A fixed drive has to couple to whichever powder dispenser stops in front of it, and this part is the tip that engages. Each dispenser ends in a knob, 28 mm across, with a slot 4 mm wide and 9 mm deep. The knob may be 1.5 mm off the drive's axis, and its slot may stand at any angle.

The tip sits in a turning holder with a 14 mm bore, 22 mm deep from its mouth. Through the holder's walls run two slots, 3.6 mm wide, in which a 3 mm cross pin, 18 mm long, can travel from 4.5 to 12.5 mm above the mouth. A spring 9 mm across presses from the bore's end and needs 14.5 mm of height when extended. To engage, the holder comes down until its mouth is 5 mm above the knob. The torque is limited to 1 N m, though the motor could reach 2. Each machine has two such drives, so 40 a year.

The tip must give way when it lands across a slot, then drop in and follow a knob that is off centre. It is a round piece, 20 mm long, in free-cutting 303 stainless with a milled tongue, and it stands 11 mm out of the holder.

The tongue is 3.2 mm thick and 9 mm long, bevelled at the tip, so it finds a 4 mm slot and enters 6 mm. If it lands across, it can push back 8 mm on the spring.

Only a narrow land near the top, 13.9 mm across, fits the bore. The rest is 12.8 mm, so the blade can rock by 0.6 mm at the mouth, 7.5 mm below the land. At the tip, 18.5 mm below it, that becomes 1.5 mm.

At 1 N m each half of the tongue takes about 117 N. At its very tip that gives 117 × 9 / (6.4 × 3.2² / 6) = 96 MPa, and the motor's full 2 N m would double it, still just below yield. The pin is pressed into a 2.98 mm hole, and a shallow pocket centres the spring.

CAD program (build123d, mm):

```python
"""Blade. Its tip is at z = 0, and the holder's mouth at z = 11."""

import math
from build123d import *

X = Vector(1, 0, 0)
Y = Vector(0, 1, 0)
CUT = Mode.SUBTRACT
BOTH = (-1, 1)
DRIVEN = 0.02


def polar(r, degrees):
    return r * math.cos(math.radians(degrees)), r * math.sin(math.radians(degrees))


SLOT_DEPTH = 9
BLADE_T = 3.2
BLADE_SHANK = 12.8
BLADE_LAND = 13.9
BLADE_L = 20
BLADE_PIN = (3, 18)
BLADE_PIN_Z = 15.5
SPRING_SEAT = 18.5
SPRING_POCKET = 9.5


def sketch_plane(axis, at):
    """Sketches across X have (y, z), across Y (x, z), across Z (x, y)."""
    return Plane.YZ.offset(at) if axis is X else Plane.XZ.offset(-at) if axis is Y else Plane.XY.offset(at)


def outline(corners, eyes=(), blend=4):
    """A flat outline through corners (u, v) or (u, v, radius), joined to round eyes (u, v, radius) by blends."""
    with BuildSketch() as flat:
        area = sum(a[0] * b[1] - b[0] * a[1] for a, b in zip(corners, corners[1:] + corners[:1]))
        Polygon(*[c[:2] for c in (corners if area > 0 else corners[::-1])], align=None)
        for u, v, *r in corners:
            if r and r[0]:
                fillet(flat.vertices().sort_by_distance((u, v, 0))[0], r[0])
        for u, v, r in eyes:
            with Locations((u, v)):
                Circle(r)
        if eyes:
            face = flat.face()
            fillet([v for v in flat.vertices() if sum(face.is_inside(Vector(v) + Vector(*polar(0.1, a + 1))) for a in range(0, 360, 10)) > 19], blend)
    return flat.sketch


def prism(corners, axis, low, high, eyes=(), blend=4, mode=Mode.ADD):
    extrude(sketch_plane(axis, low) * outline(corners, eyes, blend), amount=high - low, dir=axis, mode=mode)


def lathe(corners, mode=Mode.ADD):
    """Revolves corners (radius, z) about Z."""
    revolve(Plane.XZ * outline(corners), Axis.Z, mode=mode)


def facing(spots, way):
    return [Location(Plane(origin=p, z_dir=-way)) for p in spots]


def rod(spots, way, d, length, mode=Mode.ADD):
    with Locations(*facing(spots, way)):
        Cylinder(d / 2, length, align=(Align.CENTER, Align.CENTER, Align.MAX), mode=mode)


def drill(spots, way, d, depth):
    rod(spots, way, d, depth, CUT)


r, land, pocket = BLADE_SHANK / 2, BLADE_LAND / 2, SPRING_POCKET / 2
with BuildPart() as blade:
    lathe([(0, 0), (r - 1, 0), (r, 1), (r, SPRING_SEAT - 1.3), (land, SPRING_SEAT - 0.7), (land, SPRING_SEAT + 0.7), (r, BLADE_L), (pocket, BLADE_L), (pocket, SPRING_SEAT), (0, SPRING_SEAT)])
    for side in BOTH:
        prism([(side * u, z) for u, z in ((BLADE_T / 2 - 0.8, 0), (10, 0), (10, SLOT_DEPTH), (BLADE_T / 2, SLOT_DEPTH), (BLADE_T / 2, 0.8))], Y, -10, 10, mode=CUT)
    drill([(-land, 0, BLADE_PIN_Z)], X, BLADE_PIN[0] - DRIVEN, BLADE_LAND)

result = blade.part
```
